A robot arm's upper link is two plates joined by webs. Design the lower plate, 30 a year, for damp air.

Datum: the shoulder axis, y negative toward the elbow. Bearings 25 × 37 × 7 enter from below at y = 0 and −442, and 8 × 16 × 5 ones at −85 and −255. Two webs, 8 wide at x = ±34, stand on top. Each has M3 threads at y = −45, −125, −230, −300 and −375, and 4 mm dowels at −55 and −365, whose spacing varies by ±0.09.

Two 44 mm motors hang through at y = −145 and −195, adjustable by ±2. Stop pins are pressed in: 8 mm at (0, −36), 6 mm at (±18.3, −412.2). A tray hangs on M3 screws at x = ±27, y = −62, −290 and −392. The cover's walls stand at x = ±39.5.

Each joint seat takes up to 570 N along the plate.

Bearing seats and dowel holes must agree closely, so I mill the plate from 6061 and cut them in one set-up from below. It is 9.5 thick, 76 wide and 518 long with round ends, 1.5 clear of the cover.

The 37 mm seats are 7 deep; a 33 mm hole behind leaves a ledge for the outer ring.

Round holes for both dowels would fight over the ±0.09. Those at y = −55 are reamed; those at −365 are slots, 6 by 4.04, with ±1 of room along the link, which still locate across it.

A window 54 wide, from y = −106 to −232, passes both motors and their adjustment. Its side strips keep about 125 mm² beside a web screw's hole: 570 N makes 5 MPa. A second window toward the elbow saves weight.

The web screws' heads are sunk by 3.5. The stop pins' holes are 0.02 under size for the press fit.

CAD program (CadQuery, mm):

```python
"""Lower plate."""

from math import asin, cos, degrees, radians, sin
import cadquery as cq

SIDES = (1, -1)  # left and right, as the robot faces
CLEAR = {2: 2.4, 2.5: 2.9, 3: 3.4, 4: 4.5, 5: 5.5, 6: 6.6, 8: 9}
SINK = {2: 4.4, 2.5: 5.2, 3: 6.2, 4: 7.8, 5: 9.5, 6: 11, 8: 14}
LEAD_IN, PRESS = 0.5, 0.02  # bearing seats are N7; a dowel's holes are reamed as much under in one piece, and over in the other
UPPER = 442
ELBOW_SWING = 180
OVERRUN = 5
STOP_PIN_R = 36
STOP_PIN_D = 8
DOG_R = 27
DOG_D = 6
TAB_W = 8
TAB_PIN_R = 35
PLATE_W = 76
PLATE_T = 9.5
WEB_X = 34
WEB_SCREWS, WEB_DOWELS = (-45, -125, -230, -300, -375), (-55, -365)
DOWEL_SLOT_LENGTH, DOWEL_SLOT_W = 6, 4.04  # in the link's plates, for the webs' ISO 2338 dowels at the elbow's end
COUNTER_Y = (-85, -255)
TRAY_SLOTS, TRAY_HOLES = ([(s * 27, y) for s in SIDES for y in row] for row in ((-62,), (-290, -392)))
TRAY_SCREWS = [*TRAY_SLOTS, *TRAY_HOLES]


def sunk(plate, points, d, head):
    """Clearance holes with counterbores."""
    return (
        plate.pushPoints(points).circle(CLEAR[d] / 2).cutThruAll()
        .pushPoints(points).circle(SINK[d] / 2).cutBlind(head)
    )


def seat(y, d, depth):
    """A bore that fits, with its lead-in."""
    r = d / 2
    return (
        cq.Workplane("XZ", origin=(0, y, 0))
        .polyline([(0, 0), (r + LEAD_IN, 0), (r, LEAD_IN), (r, depth), (0, depth)])
        .close()
        .revolve(360, (0, 0), (0, 1))
    )


JOINTS_Y = (0, -UPPER)
DOWEL_HOLES, DOWEL_SLOTS = ([(s * WEB_X, y) for s in SIDES] for y in WEB_DOWELS)
TAB_REACH = (TAB_W + DOG_D) / 2
RING_SWING = round(ELBOW_SWING + OVERRUN - 180 + degrees(asin(TAB_REACH / DOG_R)))
TAB_PIN_ANGLE = radians(RING_SWING) + asin(TAB_REACH / TAB_PIN_R)
TAB_PINS = [(-s * TAB_PIN_R * sin(TAB_PIN_ANGLE), TAB_PIN_R * cos(TAB_PIN_ANGLE) - UPPER) for s in SIDES]


def link_plate():
    return (
        cq.Workplane("XY")
        .pushPoints([(0, -UPPER / 2)])
        .slot2D(UPPER + PLATE_W, PLATE_W, 90)
        .extrude(PLATE_T)
        .pushPoints([(0, y) for y in JOINTS_Y]).circle(33 / 2).cutThruAll()
        .pushPoints([(0, y) for y in COUNTER_Y]).circle(13.5 / 2).cutThruAll()
    )


def link_seats(plate):
    """The bearings go in from outside, which is below here, so that a nut on each joint's shaft can preload the 37 mm ones. The dowels' holes and slots, which line the two plates up, are made in the same set-up."""
    for y in JOINTS_Y:
        plate = plate.cut(seat(y, 37 - PRESS, 7))
    for y in COUNTER_Y:
        plate = plate.cut(seat(y, 16 - PRESS / 2, 7))
    plate = sunk(plate, [(s * WEB_X, y) for s in SIDES for y in WEB_SCREWS], 3, 3.5)
    return (
        plate.pushPoints(DOWEL_HOLES).circle((4 + PRESS) / 2).cutThruAll()
        .pushPoints(DOWEL_SLOTS).slot2D(DOWEL_SLOT_LENGTH, DOWEL_SLOT_W, 90).cutThruAll()  # each web's second dowel locates across the link only
    )


part = link_seats(link_plate())
for y0, y1, x in ((-232, -106, 27), (-388, -280, 21)):
    window = (
        cq.Workplane("XY", origin=(0, (y0 + y1) / 2, 0))
        .rect(2 * x, y1 - y0)
        .extrude(PLATE_T)
        .edges("|Z")
        .fillet(6)
    )
    part = part.cut(window)

result = (
    part.pushPoints(TRAY_SCREWS).circle(3 / 2).cutThruAll()
    .pushPoints([(0, -STOP_PIN_R)]).circle((STOP_PIN_D - PRESS) / 2).cutThruAll()
    .pushPoints(TAB_PINS).circle((DOG_D - PRESS) / 2).cutThruAll()
)
```
